- Seals a flat lid over the hand opening of a control box against spray and dust (IP54).
- Lid: 214 × 88, corners R12.
- Opening, on the same centre: 190 × 56, corners R10.
- Four rivet nuts stand on the box at 55 mm to each side and 37.5 mm above and below the centre. Their heads are 8 across and 2 high, and the lid comes down hard on them.
- The screws in those nuts are not sealed. The nuts go through the box's wall and are open at the back.
- The lid is taken off for service and must seal again.
- One per vehicle, 150 a year.

The nut heads fix the closed gap at 2 mm, so the gasket only has to be thicker than that by the right amount. Closed-cell EPDM foam of 3 mm is squeezed by a third: enough to seal on a formed plastic face, and little enough for thin lid and few screws. Closed cells keep water from wicking through.

The outline follows the lid and the inside follows the opening, which gives a strip 12 wide at the ends and 16 along the sides.

The screws leak, so the seal line has to pass inside them. At each nut a notch 10 wide runs in from the outer edge, round the 8 mm head. It clears the head by 1 mm all round and leaves 4.5 mm of foam between nut and opening. A closed hole there would leave a thin outer bridge that tears. A notch of 8.4 would leave 5.3 mm of foam, but clear the head by only 0.2 mm, which is less than foam can be cut and stuck to, and foam caught on a head holds the lid off it. The shape is flat and cut from sheet in one go. It is bonded to the lid, so it comes off with it.

The gasket cannot keep water out at the nuts. They stand outside the seal line and are open into the box, so water can follow their threads past the foam, and with such nuts IP54 is not met. Thread locker shuts a thread only until the lid next comes off. So the box's designer is asked for closed-end nuts with the same head, 8 across and 2 high, set in sealant. Their bores must be at least 10 mm deep from the head's face, because the lid's M4 × 12 screws pass through 3 mm of lid and reach 9 mm in. The gasket fits these nuts as it is, but IP54 hangs on them.

The part in build123d (millimetres):

```python
"""IO lid gasket. It passes inside the heads of the lid's nuts, which set its squeeze."""

from build123d import *

IO_GASKET = 3
IO_WINDOW, IO_LID, IO_LID_HOLES, LID_NUT_D = (190, 56), (214, 88), (110, 75), 6


def grid(dx, dy, centre=(0, 0)):
    """The four corners of a rectangular hole pattern."""
    return [(centre[0] + i * dx / 2, centre[1] + j * dy / 2) for i in (-1, 1) for j in (-1, 1)]


def outline(points, radius=0):
    """A sketch through corners; a corner's third number, or else radius, rounds it."""
    corners = [p[:2] for p in points]
    if sum(a[0] * b[1] - a[1] * b[0] for a, b in zip(corners, corners[1:] + corners[:1])) < 0:
        corners.reverse()
    with BuildSketch() as shape:
        Polygon(*corners, align=None)
        for x, y, *own in points:
            if r := own[0] if own else radius:
                fillet(shape.vertices().sort_by_distance((x, y, 0))[0], r)
    return shape.sketch


def oblong(x0, x1, y0, y1, radius=0):
    return outline([(x0, y0), (x1, y0), (x1, y1), (x0, y1)], radius)


def centred(width, height, radius=0):
    return oblong(-width / 2, width / 2, -height / 2, height / 2, radius)


with BuildPart() as gasket:
    with BuildSketch():
        add(centred(*IO_LID, 12))
        add(centred(*IO_WINDOW, 10), mode=Mode.SUBTRACT)
        with Locations(*grid(IO_LID_HOLES[0], IO_LID[1])):
            # The nuts' heads are LID_NUT_D + 2 across; the notch clears them by 1 all round
            SlotCenterToCenter(IO_LID[1] - IO_LID_HOLES[1], LID_NUT_D + 4, rotation=90, mode=Mode.SUBTRACT)
    extrude(amount=IO_GASKET)

result = gasket.part
```
